A stepper motor turns a variable capacitor whose drive shaft is live, up to 4.1 kV peak. We need the link that passes the torque on and keeps the voltage from the motor. Each match network has two, so 800 a year.

All heights are from the capacitor's drive flange, along the common axis. The capacitor's steel shaft is 6 mm across and ends at 20 mm. A grounded deck lies between 32 and 34 mm, with a 26 mm hole for the link. The motor's coupling, also grounded, has a clamping hub with a 6 mm bore from 41 to 52.5 mm; it takes up any misalignment.

The capacitor needs 0.2 N m; the motor can give 0.42 N m if it runs against a stop. Speed is 120 rpm in both directions, and the position must not slip. Keep at least 1 mm of air per kV. The surrounding air reaches 57 °C.

PEEK insulates and is strong enough to be clamped and twisted, so one turned piece serves as both coupling and insulator. It is 47 mm long.

The lower 35 mm are 10 mm across, with a 6 mm bore 16 mm deep that takes 15 mm of the capacitor's shaft. A 1 mm slit, 12 mm long, splits this end, and a bought clamp collar, 9 mm wide, closes it on the steel. Clamping leaves no play, so the position holds in both directions.

Above the bore 20 mm of solid PEEK lie between the live shaft and the coupling, where 4.1 kV needs about 4 mm even in air. The collar stays 17 mm below the deck.

The upper 12 mm are turned down to 5.97 mm, and 11 mm of that sit in the coupling's hub. This is the thinnest section: the motor's full 0.42 N m gives 16 x 420 / (π x 5.97³) = 10 MPa in shear, which PEEK bears easily. Both ends have 0.5 mm chamfers.

CAD program (OpenSCAD, mm):

```openscad
// Insulating shaft. Its lower end is at z = 0, 5 mm above the capacitor's drive flange.
// DECK_Z, TUNE_Z (the drive flange) and SLEEVE_Z (this lower end) count from the underside of the whole network.

$fn = 96;

T = 2;  // thickness of the strap that carries the capacitor
DECK_Z = 325;
CAP_SHAFT = 6;
CAP_SHAFT_L = 20;
SHAFT_PLAY = 0.03;
POST_L = 30;
TUNE_Z = DECK_Z - POST_L - T;
SLEEVE_Z = TUNE_Z + 5;
SLEEVE_D = 10;
SLEEVE_L = 35;
SLEEVE_DEPTH = 16;
SLIT = 1;
SLIT_L = 12;
EXTENSION_L = DECK_Z + CAP_SHAFT_L - SLEEVE_Z;
CHAMFER = 0.5;
eps = 0.01;

module shaft_body() {
    sleeve_r = SLEEVE_D / 2;
    shaft_r = (CAP_SHAFT - SHAFT_PLAY) / 2;
    rotate_extrude()
        polygon([
            [0, 0],
            [sleeve_r - CHAMFER, 0],
            [sleeve_r, CHAMFER],
            [sleeve_r, SLEEVE_L],
            [shaft_r, SLEEVE_L],
            [shaft_r, EXTENSION_L - CHAMFER],
            [shaft_r - CHAMFER, EXTENSION_L],
            [0, EXTENSION_L]
        ]);
}

module shaft() {
    difference() {
        shaft_body();
        translate([0, 0, -eps])
            cylinder(d = CAP_SHAFT, h = SLEEVE_DEPTH + eps);
        translate([-SLIT / 2, -SLEEVE_D / 2 - eps, -eps])
            cube([SLIT, SLEEVE_D + 2 * eps, SLIT_L + eps]);
    }
}

shaft();
```
